A small satellite antenna stands on a drone's round plastic arm cover, whose skin is only 1.5 mm thick. Something has to lie between the two and spread the mast's load.

- Cover: 62 mm across at the mast and narrower toward its free end, which is open during assembly.
- Mast foot: aluminium, 30 mm across, hollowed to a radius of 32.55 mm and bonded on top.
- From the mast's axis: a cable hole of 7 mm in the cover, lined by the mast's plastic spout of 6.6 mm, and 8 mm to the side, across the arm, a 3.2 mm hole for a 2.8 mm locating peg. Both must stay open.
- A compass sits about 105 mm above the arm's axis, so nothing magnetic.
- Wind on the antenna: about 1 N. Rain, -20 to 45 °C.
- 150 needed each year.

A closed ring carries the mast's rocking round the whole cover, where a pad would press on one patch of thin skin. It needs no clamp screw, because it slides on over the narrower end.

I turn it from 6061-T6 tube: 62.3 mm bore, 65 mm outside, 12 mm wide. That leaves 0.15 mm all round for the adhesive on the cover, and 0.05 mm under the mast's hollowed foot. The wall of 1.35 mm is plenty for 1 N of wind. Aluminium gives the foot a metal face to bond to and leaves the compass alone.

Two holes are drilled through the top wall only: 7 mm for the cable and 3.2 mm for the peg, 8 mm to the side. With the peg through ring and cover, the mast can't be glued on at a wrong heading. The edges are plain, since nothing runs against them.

The part in OpenSCAD (millimetres):

```openscad
// Antenna band.

$fn = 96;

band_bore = 62.3;
band_d = 65;
band_w = 12;
mast_hole = 7;
// through mast foot, band and cover, it clocks the mast
mast_peg_y = 8;
mast_peg_d = 2.8;
peg_play = 0.2;
mast_peg_hole = mast_peg_d + 2 * peg_play;
eps = 0.01;

module ring() {
    rotate([90, 0, 90])
        linear_extrude(band_w, center = true)
            difference() {
                circle(d = band_d, $fn = 360);
                circle(d = band_bore, $fn = 360);
            }
}

difference() {
    ring();
    cylinder(d = mast_hole, h = band_d / 2 + eps);
    translate([0, mast_peg_y, 0])
        cylinder(d = mast_peg_hole, h = band_d / 2 + eps);
}
```
